Second intermediate gear in a servo train, 50,000 a year. It turns at 1,840 rpm on a 1.49 mm steel spindle, which itself swings slowly with the output. Torque at stall is 0.032 N m.

With zero at the plastic pad under it: the driving pinion has module 0.2, 11 teeth, shift +0.6, and stands from -0.4 to 1.3 mm. The driven wheel has module 0.2, 43 teeth, shift -0.34, and lies from 1.3 to 2.7 mm. Both are on one axis, 5.75 mm away. The output gear hangs above at 3.25 mm; a push on the horn comes down through this gear to the pad. The stack needs 0.15 mm of end play, and overlapping wheels 0.4 mm between them. Grease lubricated. The shop hobs nothing under module 0.3.

At 5.75 mm centres and module 0.2 a pair has about 57.5 teeth. I take 47 on the wheel and 14 on the pinion, and let the profile shifts absorb the half tooth: -0.84 on the wheel and +0.6 on the pinion.

The pinion's shift also matters for strength. The bore must be 1.51 mm for the spindle, and the root comes out at 2.54 mm, so 0.51 mm of rim remains, about 1.2 tooth depths. Its teeth carry 0.032 N m / 1.4 mm = 23 N.

That load wants hardened steel, and the fine module wants moulding: 420 stainless, wheel and pinion in one, bore reamed.

The wheel is 0.9 mm thick, which leaves 0.4 mm to the wheel above. The whole gear is 3.1 mm long, so it passes a push from output to pad and keeps the 0.15 mm of play. Tooth ends are chamfered.

CAD program (CadQuery, mm):

```python
"""Gear B."""

import math
import cadquery as cq

LEAD_IN = 0.3
RUN = 0.01
GEAR_PLAY = 0.02
DECK_FLOOR = 15.5
THRUST_H = 0.2
BUSH_BORE = 1.5
PRESSURE_ANGLE, TOPPING, ROOT_FILLET, TOOTH_CHAMFER = 20, 0.15, 0.3, 0.15
WHEEL_B = (0.2, 47, -0.84, 0.03)
PINION_B = (0.2, 14, 0.6, 0.01)
FACE_A = 0.6
FACE_B = 0.9
FACE_C = 1.4
LAYER_GAP, END_PLAY = 0.4, 0.15  # between wheels that overlap, and along each of the two stacks
A_Z = DECK_FLOOR + THRUST_H
B_Z = A_Z + FACE_A + LAYER_GAP
C_Z = B_Z + FACE_B + LAYER_GAP
OUTPUT_Z = C_Z + FACE_C + LAYER_GAP + END_PLAY
PINION_B_L = OUTPUT_Z - END_PLAY - B_Z
SPINDLE_D = BUSH_BORE - RUN
SPINDLE_BORE = SPINDLE_D + GEAR_PLAY


def tip_d(gear):
    module, teeth, shift, _ = gear
    return module * (teeth + 2 + 2 * shift - 2 * TOPPING * (shift > 0))


def root_d(gear):
    module, teeth, shift, _ = gear
    return module * (teeth - 2.5 + 2 * shift + 2 * TOPPING * (shift < 0))


def flank(gear, radius):
    """Half the angle that an involute tooth takes up at a radius."""
    module, teeth, shift, thinning = gear
    alpha = math.radians(PRESSURE_ANGLE)
    base = module * teeth / 2 * math.cos(alpha)
    roll = math.acos(min(base / radius, 1))
    thick = module * (math.pi / 2 + 2 * shift * math.tan(alpha)) - thinning
    return thick / (module * teeth) + math.tan(alpha) - alpha - math.tan(roll) + roll


def polar(radius, angle):
    return radius * math.cos(angle), radius * math.sin(angle)


def tooth_gaps(gear, z, height):
    """All the gaps of a gear, with filleted roots and a tooth on +x."""
    module, teeth, *_ = gear
    root, tip, pitch, blend = root_d(gear) / 2, tip_d(gear) / 2 + 0.01, 2 * math.pi / teeth, ROOT_FILLET * module
    start = max(root + blend, module * teeth / 2 * math.cos(math.radians(PRESSURE_ANGLE)))
    radii = [start + (tip - start) * (k / 4) ** 1.5 for k in range(5)]
    side = [(root, flank(gear, start) + blend / root), (root + blend, flank(gear, start)), *((r, flank(gear, r)) for r in radii)]
    near, far = [polar(r, angle) for r, angle in side], [polar(r, pitch - angle) for r, angle in side]

    gap = cq.Workplane("XY", origin=(0, 0, z)).moveTo(*near[0]).radiusArc(near[1], -blend)
    if start > root + blend:
        gap = gap.lineTo(*near[2])
    gap = (
        gap.threePointArc(near[3], near[4])
        .threePointArc(near[5], near[6])
        .lineTo(*polar(tip + module, pitch / 2))
        .lineTo(*far[6])
        .threePointArc(far[5], far[4])
        .threePointArc(far[3], far[2])
    )
    if start > root + blend:
        gap = gap.lineTo(*far[1])
    gap = (
        gap.radiusArc(far[0], -blend)
        .threePointArc(polar(root, pitch / 2), near[0])
        .close()
        .extrude(height)
        .val()
    )
    return cq.Workplane("XY").polarArray(0, 0, 360, teeth).eachpoint(lambda loc: gap.moved(loc), True)


wheel = WHEEL_B
face = FACE_B
pinion = PINION_B
length = PINION_B_L
bore = SPINDLE_BORE

wheel_blank = cq.Workplane("XY").circle(tip_d(wheel) / 2).extrude(face).faces("<Z").edges().chamfer(TOOTH_CHAMFER)
pinion_blank = cq.Workplane("XY").circle(tip_d(pinion) / 2).extrude(length).faces(">Z").edges().chamfer(TOOTH_CHAMFER)

result = (
    wheel_blank.union(pinion_blank)
    .faces(">Z")
    .workplane(origin=(0, 0, length))
    .cskHole(bore, bore + 2 * LEAD_IN, 90)
    .cut(tooth_gaps(wheel, 0, face))
    .cut(tooth_gaps(pinion, face, length - face))
)
```
